A small robot's camera, 8.5 mm square, is aimed by hand between 10 degrees down and 15 up. Its holder turns on a 2 mm pin that runs across the robot between two walls; from the pin's middle their inner faces lie 12.2 mm to each side. On the left, the last 4.6 mm before the wall belong to a rubber sleeve and a washer, and the sleeve pushes the holder against the right wall with 12 N, where friction has to keep the setting. Behind the pin stands a fixed plate, which must end the travel both ways: its front face is 2.1 mm behind the pin's axis and its top edge 1.8 mm below it. The camera's centre lies 2.5 mm below the axis, and its flex arches back over the pin. Pupils handle it daily, indoors; 1,000 a year are needed.

Two stops at different angles, a long bore and a shallow pocket make an awkward mould for 1,000 a year, so the holder is printed in resin, with the bore upright to keep it round.

A barrel 4.4 mm across runs from the sleeve to the right wall, 19.8 mm in all. Its end face there is the brake: 12 N at a friction of 0.3 and a mean radius of 1.8 mm hold about 6 mN m. The bore is 2.2 mm, with countersunk mouths that lead the pin in.

Below the barrel hangs a cradle 10.4 mm wide. The camera is stuck into its pocket, 8.7 mm square and 0.3 deep. The cradle's back is set so that its lower edge meets the plate's face at 10 degrees down. Two lugs behind the barrel meet the plate's top edge at 15 up. A fine groove runs round the barrel 4.6 mm from its right end.

CAD program (OpenSCAD, mm):

```openscad
// Camera holder. About its pivot. The cradle's heel meets the front plate's face looking down, and two lugs meet its top edge looking up.

$fn = 96;
eps = 0.01;

PLATE = 1.2;
WALL_OUT = 12.2;
END_X = 29.9;  // from the robot's middle to the front plate's rear face
FRONT_UP = 6.2;
LEAD_IN = 0.3;
PIVOT_X = -33.2;
PIVOT_UP = 8;
PIVOT_D = 2;
// length from its left end to the groove; past that it runs on to the right wall
BARREL_D = 4.4;
BARREL_L = 15.2;
BARREL_SEAM = 0.15;
PIVOT_PLAY = 0.2;  // in the holder
TILT_DOWN = 10;
TILT_UP = 15;
CRADLE_W = 10.4;
CRADLE_DROP = 7.6;
CRADLE_POCKET = 0.3;
STOP_Y = 3.6;
STOP_W = 2.5;
STOP_L = 2.8;
STOP_TIP = 0.6;
CAMERA_W = 8.5;
CAMERA_UP = -2.5;

heel = (-END_X - PLATE - PIVOT_X - CRADLE_DROP * sin(TILT_DOWN)) / cos(TILT_DOWN);
edge = FRONT_UP - PIVOT_UP;

// Extrudes an XZ profile from y0 to y1.
module along_y(y0, y1) {
    translate([0, y1, 0])
        rotate([90, 0, 0])
            linear_extrude(y1 - y0)
                children();
}

module barrel() {
    difference() {
        along_y(-BARREL_L / 2, WALL_OUT)
            circle(d = BARREL_D);
        // the groove
        rotate([-90, 0, 0])
            rotate_extrude()
                translate([BARREL_D / 2, BARREL_L / 2])
                    circle(BARREL_SEAM, $fn = 4);
    }
}

module cradle() {
    translate([-BARREL_D / 2, -CRADLE_W / 2, -CRADLE_DROP])
        cube([heel + BARREL_D / 2, CRADLE_W, CRADLE_DROP]);
}

module stops() {
    for (y = [-STOP_Y - STOP_W, STOP_Y])
        along_y(y, y + STOP_W)
            rotate(TILT_UP)
                polygon([
                    [0, edge],
                    [STOP_L, edge],
                    [STOP_L, edge + STOP_TIP],
                    [BARREL_D / 2 - 0.1, 0],
                    [0, 0]
                ]);
}

// The pivot's bore, countersunk at both ends.
module pivot_hole() {
    r = (PIVOT_D + PIVOT_PLAY) / 2;
    sink_r = PIVOT_D / 2 + LEAD_IN;
    sink = sink_r - r;
    rotate([-90, 0, 0])
        rotate_extrude()
            polygon([
                [0, -BARREL_L / 2 - eps],
                [sink_r + eps, -BARREL_L / 2 - eps],
                [r, -BARREL_L / 2 + sink],
                [r, WALL_OUT - sink],
                [sink_r + eps, WALL_OUT + eps],
                [0, WALL_OUT + eps]
            ]);
}

difference() {
    union() {
        barrel();
        cradle();
        stops();
    }
    // the camera's seat
    translate([-BARREL_D / 2, 0, CAMERA_UP])
        cube([2 * CRADLE_POCKET, CAMERA_W + 0.2, CAMERA_W + 0.2], center = true);
    pivot_hole();
}
```
